When the drone's electronics box is lowered on its frame, a 15-way socket in its floor must meet a plug that it can't see. Your part places that socket and pushes it home.

Datum: the socket's centre, on top of the 2 mm plastic floor; x toward the tail. Two locating pins stand at x 10, y ±68. Their 6 mm spigots rise 2.8 mm above the floor, with M4 threads in them. The socket hangs from two M3 screws at y ±16.65, and its back, 10 x 26 mm, rises through your part. The floor's window below it is 14 x 40.5 mm.

Allow 60 N to mate. Keep between x -30 and 25, inside the box's side walls at y ±74.9, and clear of a boss 8 mm across that stands 12 mm ahead of each pin and 3.5 mm further out. 60 a year.

The plastic floor would bend away from a 60 N push, so the force has to go straight from the pins to the socket. That calls for a stiff bridge over 136 mm.

I mill it from 6061, 6 mm thick. Each of the socket's screws brings in 30 N, 51.35 mm from its pin, so the moment in the middle is 30 x 51.35 = 1,540 N mm. Beside the socket's window two strips of 4.25 mm remain, with 51 mm³ between them: 30 MPa, and the bar gives roughly 0.2 mm.

The middle is 20 x 42 mm, so it rests on the floor along both sides of the window. The window in the bar, 11.5 x 27.5 mm, clears the socket's back by 0.75 mm along its sides, but by only 0.15 mm at its square corners, because the window's own corners have a radius of 2.2 mm. From there the arms taper to 11 mm at the pins, which keeps them clear of the bosses.

The two 6 mm pin holes are held to H7. They are cut in the same set-up as the window and the M3 holes, because their positions decide whether the plug is met.

The model, in CadQuery:

```python
"""Dock bar. Lies on the box's floor, on the spigots of the rear pins; it places the socket from them, and drives it home as they are drawn down.

The socket's centre is at x = 64, y = 0 here; z = 0 is the top of the floor.
"""

import cadquery as cq

M3 = 3
CORNER_R = 2.2
BLEND_R = 10
REAR_DOCK_PIN = (74, 68)
DOCK_SPIGOT = (6, 4.8)
DOCK_BAR_T, DOCK_BAR_W, DOCK_BAR_SEAT, DOCK_BAR_END = 6, 11, (20, 42), 74  # carries the socket from the rear pins
DOCK_X = 64
DOCK_SCREWS = 33.3
DOCK_BAR_WINDOW = (11.5, 27.5)


def both(x, y):
    """A point on both sides of the centre line."""
    return [(x, y), (x, -y)]


(pin_x, pin_y), (width, length), half = REAR_DOCK_PIN, DOCK_BAR_SEAT, DOCK_BAR_W / 2
side = [(DOCK_X + width / 2, length / 2), (pin_x + half, pin_y - half), (pin_x + half, DOCK_BAR_END),
        (pin_x - half, DOCK_BAR_END), (pin_x - half, pin_y - half), (DOCK_X - width / 2, length / 2)]

window = (
    cq.Workplane("XY")
    .center(DOCK_X, 0)
    .rect(*DOCK_BAR_WINDOW)
    .extrude(DOCK_BAR_T)
    .edges("|Z")
    .fillet(CORNER_R)
)

bar = (
    cq.Workplane("XY")
    .polyline(side + [(x, -y) for x, y in reversed(side)])
    .close()
    .extrude(DOCK_BAR_T)
    .edges("|Z exc (>Y or <Y)")
    .fillet(BLEND_R)
    .edges("|Z and (>Y or <Y)")
    .fillet(4)
    .cut(window)
    .faces(">Z")
    .workplane(origin=(0, 0, 0))
    .pushPoints(both(DOCK_X, DOCK_SCREWS / 2))
    .hole(M3)
    .faces(">Z")
    .workplane(origin=(0, 0, 0))
    .pushPoints(both(pin_x, pin_y))
    .hole(DOCK_SPIGOT[0])
)

result = bar
```
